A tube is needed, 2,000,000 a year, to join the button of a cosmetic pump to its valve and drive the piston, carrying the liquid inside and up to 60 N of finger force. Heights are from the piston's top face at rest: the valve core's 2.8 mm shank, with a locking ring 0.14 mm larger at 4.1 mm, ends at 5.6 mm, chamfered there to 2.5 mm, and has a 1.3 mm bore; the piston's sleeve, 3.6 mm outside with a 3.8 mm lip at 1.6 mm, must stay sealed while the tube moves its first 0.8 mm down, after which the tube pushes the piston. It slides in a guide that narrows from 5.3 mm at 0 to 5.18 mm at 6.3 mm, and the button's 4.65 mm socket runs from 18.8 mm to a shoulder at 22.3 mm.

Liquid, press fits and a sliding outside all suit a PP moulding with two core pins that meet at an inner shoulder.

The foot stands 0.8 mm above the piston at rest, which sets the valve's opening. Its 3.7 mm gland is 1.8 mm deep. The sleeve's lip, 0.1 mm oversize, stands 0.8 mm inside at rest and 1.6 mm when open.

Above the gland a 2.7 mm seat, 3 mm long and grooved for the ring, grips the core up to the shoulder. The core bears there at 60 N / 3.6 mm² = 17 MPa.

The outside tapers from 5.1 to 4.75 mm, so it draws from the mould and gains air clearance in the guide as it goes down. The top 3.5 mm is straight and 0.1 mm larger than the button's socket. Both press diameters are held to ±0.04 mm. The length is 21.5 mm.

The part in CadQuery (millimetres):

```python
"""Stem. Heights are from its foot, which stands 0.8 mm above the piston's top face at rest."""

from math import radians, tan
import cadquery as cq

DRAFT = 2 * tan(radians(0.8))  # change of diameter for each mm along the draw
WALL = 0.75
PRESS = 0.1
LEAD_IN = 0.4
LAND = 0.3
LOCK_RING = 0.14  # on the diameter of the ring and groove that lock the valve core in the stem
GLAND_D = 3.7
GLAND_L = 1.8
SHANK_D = 2.8
SHANK_BORE = 1.3
SHANK_GRIP = 3
STEM_D, STEM_TOP_D, STEM_L, STEM_BORE, STEM_GRIP = 5.1, 4.75, 21.5, 2.3, 3.5


def turned(*corners):
    """Revolves an outline about Z. A corner is (diameter, z)."""
    return (
        cq.Workplane("XZ")
        .polyline([(d / 2, z) for d, z in corners])
        .close()
        .revolve(360, (0, 0, 0), (0, 1, 0))
    )


def lock_ring(d, z):
    """The corners, rising, of a ring on a shank of that diameter, or of its groove in a seat."""
    return [(d, z - LEAD_IN), (d + LOCK_RING, z), (d, z + LEAD_IN)]


seat_d, shoulder = SHANK_D - PRESS, GLAND_L + SHANK_GRIP

# Tube, whose top is pressed into the actuator
stem = turned((0, 0), (STEM_D, 0), (STEM_TOP_D, STEM_L - STEM_GRIP), (STEM_TOP_D, STEM_L - LEAD_IN), (STEM_TOP_D - LEAD_IN, STEM_L), (0, STEM_L))

# Gland for the piston's sleeve, grooved seat and shoulder for the valve core, and the bore
stem = stem.cut(
    turned((0, 0), (GLAND_D + LAND, 0), (GLAND_D, LAND), (GLAND_D, GLAND_L), (seat_d + LEAD_IN, GLAND_L), (seat_d, GLAND_L + LEAD_IN),
           *lock_ring(seat_d, shoulder - SHANK_GRIP / 2), (seat_d, shoulder), (SHANK_BORE, shoulder), (SHANK_BORE, shoulder + WALL),
           (STEM_BORE, shoulder + 2 * WALL), (STEM_BORE + DRAFT * (STEM_L - shoulder), STEM_L), (0, STEM_L))
)

result = stem
```
